- Job: the front frame of a display case on a service robot's back. It hides the monitor's edge and holds the front of the case's plastic skins.
- Datum: the case's centre, on its back sheet; x across, y up, z toward the viewer.
- Monitor: 522 x 846 outside, picture 461 x 819, face at z 86. It must not be pressed.
- Side skins: inner faces at x ±270. Screws of 2.9 at z 76, y 0, ±212.25 and ±424.5.
- End skins: inner faces at y ±436. Screws of 2.9 at z 76, x ±230.
- Front trim: lies at z 88, with screws of 2.9 at (±261, ±427).
- The skins alone tie it to the rest of the case.
- Load: people leaning a hand on it. Indoors; 20 a year.

Only a narrow rim is left between the monitor's picture and the case's edge, so the stiffness has to come from depth. I fold a tray from 1.5 mm 5052, 540 x 872, with flanges 19 deep on all four sides. Rim and flange together make an angle section.

The window is 518 x 844. It covers the monitor's edge by 2 at the sides and 1 at the ends, and stays clear of the picture. The rim is then 11 wide at the sides and 14 at the ends. Its inner face lies at z 86.5, so it stands 0.5 off the monitor.

The flanges reach back to z 69, past the skins' screws at 76. All 18 holes are 2.3 pilots for tapping screws, so no nuts are needed behind the rim. Cutting the frame from one sheet leaves no joints in the face, so the trim lies flat on it.

The part in CadQuery (millimetres):

```python
"""Rear bezel."""

import cadquery as cq

SHEET, BEND_R = 1.5, 2  # covers and cases
BEND = SHEET + BEND_R  # outside radius
SKIN = 2
BEZEL_LIP = 19
FRAME_BORDER = 11
FRAME_END = 14
SKIN_SCREW = 12
SKIN_PILOT = 2.3


def frame_size(case):
    return case["w"] / 2 - SKIN, case["h"] / 2 - SKIN, case["deep"] - SKIN


def screw_rows(case):
    reach = frame_size(case)[1] - BEND - 8
    return [reach * (2 * k / (case["rows"] - 1) - 1) for k in range(case["rows"])]


def flange(plane, reach, z, leg, length):
    """A flange bent down from a plate whose outer face lies at z. leg counts from the outer corner."""
    return (
        cq.Workplane(plane)
        .moveTo(reach - BEND - SHEET, z)
        .lineTo(reach - BEND, z)
        .tangentArcPoint((reach, z - BEND), relative=False)
        .lineTo(reach, z - leg)
        .lineTo(reach - SHEET, z - leg)
        .lineTo(reach - SHEET, z - BEND)
        .tangentArcPoint((reach - BEND, z - SHEET), relative=False)
        .lineTo(reach - BEND - SHEET, z - SHEET)
        .close()
        .extrude(length / 2, both=True)
    )


case = dict(w=544, h=876, deep=90, rows=5)

w, h, deep = frame_size(case)

# plate with its window and trim screws
window = (
    cq.Workplane("XY", origin=(0, 0, deep - SHEET / 2))
    .box(2 * (w - FRAME_BORDER), 2 * (h - FRAME_END), 2 * SHEET)
    .edges("|Z")
    .fillet(1)
)
trim_screws = (
    cq.Workplane("XY", origin=(0, 0, deep - 2 * SHEET))
    .rarray(2 * w - 18, 2 * h - 18, 2, 2)
    .circle(SKIN_PILOT / 2)
    .extrude(3 * SHEET)
)
plate = (
    cq.Workplane("XY", origin=(0, 0, deep - SHEET))
    .rect(2 * (w - BEND), 2 * (h - BEND))
    .extrude(SHEET)
    .cut(window)
    .cut(trim_screws)
)

# four flanges
side = flange("XZ", w, deep, BEZEL_LIP, 2 * (h - BEND - 1))
end = flange("YZ", h, deep, BEZEL_LIP, 2 * (w - BEND - 1))
tray = (
    plate
    .union(side)
    .union(side.mirror("YZ"))
    .union(end)
    .union(end.mirror("XZ"))
)

# skin screws, through both flanges of each pair
side_screws = (
    cq.Workplane("YZ")
    .pushPoints([(y, deep - SKIN_SCREW) for y in screw_rows(case)])
    .circle(SKIN_PILOT / 2)
    .extrude(w + 1, both=True)
)
end_screws = (
    cq.Workplane("XZ")
    .pushPoints([(x, deep - SKIN_SCREW) for x in (40 - w, w - 40)])
    .circle(SKIN_PILOT / 2)
    .extrude(h + 1, both=True)
)

result = tray.cut(side_screws).cut(end_screws)
```
